A servo tilts each hip and ankle of a walking robot by pulling on a lever that sticks out of a plastic block. This part is the lever.

Distances are from the roll axis, along the lever.
- The block's face is at 43 mm. It has an M5 hole, threaded 15.5 mm deep and drilled to 18 mm.
- At 34 mm a slot goes through the block, square to the pull's hinge axis: 3.6 mm along the lever and 2 mm wide. It takes a 2 x 10 mm spring pin.
- The link's ball is at 55 mm. It is 6 mm long and held by an M2 x 12 screw and a 2.2 mm locknut. Its centre is 4.5 mm beside the lever's axis.
- The ball's screw lies at right angles to the pin.
- Pull: 118 N at worst, with the servo stalled at the end of its range.
- Fitted with a spanner; dry indoor use; four a year.

The pull acts 12 mm outside the block, and also 4.5 mm beside the lever, so it bends the lever and tries to unscrew it: 118 x 4.5 = 531 N mm. Friction in a plastic thread won't hold that. A spring pin through the lever does, in a 2 mm cross hole. The slot lets it move 0.8 mm each way, a full thread pitch, so the lever can always be turned to its right angle.

I turn it from 8 mm hexagon bar in free-cutting steel and zinc plate it. The head is left for the spanner. The shank is 5 mm and 35 mm long, with 16 mm of M5 thread, 13.5 mm of it in the block. At the thread's 4.02 mm root the bending stress is about 118 x 12 / 6.4 = 221 MPa, roughly half of yield.

Two milled flats, 3 mm apart and 5 mm long, seat the ball and the screw's head, with a 2.1 mm hole through them. Flats, ball and nut add up to 11.2 mm on a 12 mm screw.

The part in CadQuery (millimetres):

```python
"""Lever bolt. A hexagon bolt with two flats and a cross hole for the ball link, and a cross hole for its pin.

The underside of the head lies on z = 0, 64.5 mm from the roll axis, and the shank runs down toward that axis.
"""

import math
import cadquery as cq

LEVER_PIN_U = 34
SPRING_PIN = 2
LEVER_ARM = 55
LEVER_HEAD_U = 64.5
LEVER_D = 5
LEVER_L = 35
LEVER_AF = 8
LEVER_HEAD = 3.5
LEVER_HOLE = 2.1
LEVER_FLATS, LEVER_FLAT_L = 3, 5  # seats for the ball and for its screw's head
LEVER_CHAMFER, LEVER_CROWN, LEVER_CROWN_ANGLE = 0.5, 7.6, 30

corner = LEVER_AF / 2 / math.cos(math.radians(30))
crown = (
    cq.Workplane("XZ")
    .polyline([
        (0, 0),
        (LEVER_CROWN / 2 + LEVER_HEAD / math.tan(math.radians(LEVER_CROWN_ANGLE)), 0),
        (LEVER_CROWN / 2, LEVER_HEAD),
        (0, LEVER_HEAD),
    ])
    .close()
    .revolve(360, (0, 0, 0), (0, 1, 0))
)
head = cq.Workplane("XY").polygon(6, 2 * corner).extrude(LEVER_HEAD).intersect(crown)
shank = cq.Workplane("XY").circle(LEVER_D / 2).extrude(-LEVER_L).faces("<Z").edges().chamfer(LEVER_CHAMFER)

flats = (
    cq.Workplane("XY", origin=(0, 0, LEVER_ARM - LEVER_HEAD_U))
    .rarray(1, LEVER_FLATS + LEVER_D, 1, 2)
    .box(LEVER_D, LEVER_D, LEVER_FLAT_L)
)
ball_hole = (
    cq.Workplane("XZ", origin=(0, 0, LEVER_ARM - LEVER_HEAD_U))
    .circle(LEVER_HOLE / 2)
    .extrude(LEVER_D, both=True)
)
pin_hole = (
    cq.Workplane("YZ", origin=(0, 0, LEVER_PIN_U - LEVER_HEAD_U))
    .circle(SPRING_PIN / 2)
    .extrude(LEVER_D, both=True)
)

result = head.union(shank).cut(flats).cut(ball_hole).cut(pin_hole)
```
